Two pleated bellows close the long window above a measuring machine's beam, and every pleat hangs on this rail and slides along it as the carriage moves. From the inner face of the left end plate, the rail rests in two sheet flanges at 137 and 1284 mm, and the right end plate's inner face is at 1314; flanges and pleats can be punched to suit, up to 12 mm. Each bellows weighs 0.15 kg, and its lower edge clears a glass scale by 6 mm, which it must never touch; the air is clean and dry, nothing may be greased, and 200 are needed a year.

Sag decides this part, as the pleats would otherwise come down on the scale. A tube of 10 mm with a 1 mm wall has I = 290 mm⁴. Over the 1147 mm between the flanges it carries 2.9 N of bellows and 2.5 N of its own weight, and sags by 5WL³/384EI = 1.9 mm, which leaves 4 of the 6 mm.

A solid bar of the same diameter would sag slightly more, because its weight grows faster than its stiffness.

The tube is bought polished, in stainless 304, so the fabric slides on it without grease and it doesn't rust. It is only sawn to length, at 1313 mm, and deburred inside and out, so that its ends don't cut the pleats as it is pushed through them. That is 1 mm less than the distance between the end plates, which shut it in endways, so it needs no fastening, thread or hole.

The model, in FreeCAD:

```python
"""Bellows rail. It lies along z, which points to the right end plate; the origin is the middle of its length, 657 mm from the left end plate's inner face."""

import FreeCAD as App
import Part
from FreeCAD import Vector

BEAM_X = (140, 1454)
RAIL_D = 10
RAIL_WALL = 1

length = BEAM_X[1] - BEAM_X[0] - 1
start = Vector(0, 0, -length / 2)

rail = Part.makeCylinder(RAIL_D / 2, length, start)
rail = rail.cut(Part.makeCylinder(RAIL_D / 2 - RAIL_WALL, length, start))

result = rail
Part.show(result)
```
